Design the swinging jaw of a locking C-clamp, 100,000 a year. It turns on a 5.5 mm rivet at the datum (x rearward, y up) between cheeks 6.4 mm apart, is driven at (−4.5, −24) by a 5 mm rivet with 6.1 kN in another 6.4 mm fork, and presses with 2,000 N through a pad on a 5 mm rivet at (−59.7, −8.7), its line of force passing 60 mm ahead of the datum. A spring of 0.6 mm wire, whose hook is 3.4 mm wide inside, pulls from (0.1, −13.5) toward (38.6, 5.7); the fixed jaw's edge runs from (3.5, 6.9) through (−3, 6.9) to (−13.9, −2.2) when shut; sheet must reach 30 mm in from the pad centre with a 20 mm flange hanging below it; and the pad, with a 21.5 mm foot whose back is 8.3 mm from its rivet, must tilt 30° inward but not 36°, counted from its place when shut, where it leans 4.5° forward.

Three pivots and a deep C in one flat piece suit a forging. I choose 42CrMo4, 6 mm thick, which leaves 0.4 mm of play in the forks, hardened to 48 HRC.

The weakest section is at the bend below the hub: 2,000 N × 42.5 mm = 85 N·m on 13.2 × 6 mm, about 490 MPa before the bend's curvature adds to it. The arm drops far enough for the hanging flange, and its hub clears the fixed jaw by about 1.1 mm, least at the top.

The spring's hook can't close round 6 mm of steel. A recess on each side leaves a 2.5 mm web there, with a 3.8 mm hole for the wire.

Corners on the tip stop the pad's foot at 31° inward, just past what it needs, and at 6° outward. The pivot holes are drilled 0.2 mm over their rivets. Sides have 6° of draft, and the edges are rounded by 1 mm.

The model, in FreeCAD:

```python
"""Moving jaw."""

import math

import FreeCAD as App
import Part
from FreeCAD import Vector

MAIN = (0, 0)
HEEL = (-4.5, -24)
SHEET = 2
FRAME_T = 2.5  # the fixed handle's sheet
JAW_T = 6
RIVET = (5, 4, 6.8, 1.8, SHEET)
MAIN_RIVET = (5.5, 4.5, 6.8, 1.8, FRAME_T)
RUN_PLAY = 0.2
HOLE, MAIN_HOLE = (size[0] + RUN_PLAY for size in (RIVET, MAIN_RIVET))
PADS = (-60.5, 1.6, 0)
PAD_LEAN = 4.5
PAD_GAP = 0.1  # between the faces, before the screw is turned in to grip
PAD_H = 10.3
LOWER_PIVOT = (
    App.Placement(Vector(*PADS), App.Rotation(Vector(0, 0, 1), PAD_LEAN))
    * App.Placement(Vector(0, -(PAD_H + PAD_GAP / 2), 0), App.Rotation())
)
DRAFT, JAW_EDGE = 6, 1
LOWER_TIP = []
for s, h, r in [(9.1, 2.8, 2.5), (7.4, 5.4, 1.5), (-6.8, 8.2, 1.5)]:
    tip = LOWER_PIVOT.multVec(Vector(s, h, 0))
    LOWER_TIP.append((tip.x, tip.y, r))
MOVING_JAW = [*LOWER_TIP, (-64, -16, 30), (-62, -36, 9.5), (-16, -42, 12), (-9, -29.5, 5),
              (0.5, -29, 5), (4, -11.5, 6), (2, -7, 3), (7.5, -0.5, 5), (0, 7.7, 5),  # heel and hub
              (-16.3, -5.8, 10), (-21, -28, 8), (-55.5, -24, 8), (-55.5, -14, 9)]
SPRING_HOLE, SPRING_HOLE_D = (0.1, -13.5), 3.8
RECESS, RECESS_D = (-1, -13), 9
RECESS_DRAFT = 25
WEB_T = 2.5


def outline(corners, z=0):
    """The wire inside the corners, each rounded to its radius, drawn in by the draft at height z."""
    inset = z * math.tan(math.radians(DRAFT))
    points = [Vector(x, y, z) for x, y, _ in corners]
    arcs = []
    for i, corner in enumerate(points):
        r = corners[i][2]
        back = (points[i - 1] - corner).normalize()
        ahead = (points[(i + 1) % len(points)] - corner).normalize()
        inward = (back + ahead).normalize()
        half = back.getAngle(ahead) / 2
        centre = corner + inward * (r / math.sin(half))
        # the corners run anticlockwise: outer rounds shrink, inner ones grow
        radius = r - inset if ahead.cross(back).z > 0 else r + inset
        start, end = (centre + (corner + side * (r / math.tan(half)) - centre) * (radius / r)
                      for side in (back, ahead))
        arcs.append((start, centre - inward * radius, end))

    last = arcs[-1][2]
    edges = []
    for start, middle, end in arcs:
        edges.append(Part.LineSegment(last, start).toShape())
        edges.append(Part.Arc(start, middle, end).toShape())
        last = end
    return Part.Wire(edges)


def slot(radius, z):
    """The wire of the recess at height z, running out past the edge of the jaw."""
    x, y = RECESS
    far = x + RECESS_D
    return Part.Wire([
        Part.LineSegment(Vector(x, y - radius, z), Vector(far, y - radius, z)).toShape(),
        Part.Arc(Vector(far, y - radius, z), Vector(far + radius, y, z),
                 Vector(far, y + radius, z)).toShape(),
        Part.LineSegment(Vector(far, y + radius, z), Vector(x, y + radius, z)).toShape(),
        Part.Arc(Vector(x, y + radius, z), Vector(x - radius, y, z),
                 Vector(x, y - radius, z)).toShape(),
    ])


def edges_at(shape, z):
    """The edges that lie flat at height z."""
    return [e for e in shape.Edges
            if abs(e.BoundBox.ZMin - z) < 1e-3 and abs(e.BoundBox.ZMax - z) < 1e-3]


def forging(corners):
    """A flat arm with draft from its middle plane and round edges."""
    half = Part.makeLoft([outline(corners), outline(corners, JAW_T / 2)], True, True)
    half = half.makeFillet(JAW_EDGE, edges_at(half, JAW_T / 2))
    return half.fuse(half.mirror(Vector(0, 0, 0), Vector(0, 0, 1))).removeSplitter()


holes = True

recess_top = RECESS_D / 2 + JAW_T / 2 * math.tan(math.radians(RECESS_DRAFT))
recess = Part.makeLoft(
    [slot(RECESS_D / 2, WEB_T / 2), slot(recess_top, WEB_T / 2 + JAW_T / 2)], True, True
)
recess = recess.makeFillet(JAW_EDGE, edges_at(recess, WEB_T / 2))

jaw = forging(MOVING_JAW).cut(recess).cut(recess.mirror(Vector(0, 0, 0), Vector(0, 0, 1)))

if holes:
    for diameter, centres in (
        (MAIN_HOLE, [MAIN]),
        (HOLE, [HEEL, (LOWER_PIVOT.Base.x, LOWER_PIVOT.Base.y)]),
        (SPRING_HOLE_D, [SPRING_HOLE]),
    ):
        for x, y in centres:
            jaw = jaw.cut(Part.makeCylinder(diameter / 2, 2 * JAW_T, Vector(x, y, -JAW_T)))

result = jaw.removeSplitter()
Part.show(result)
```
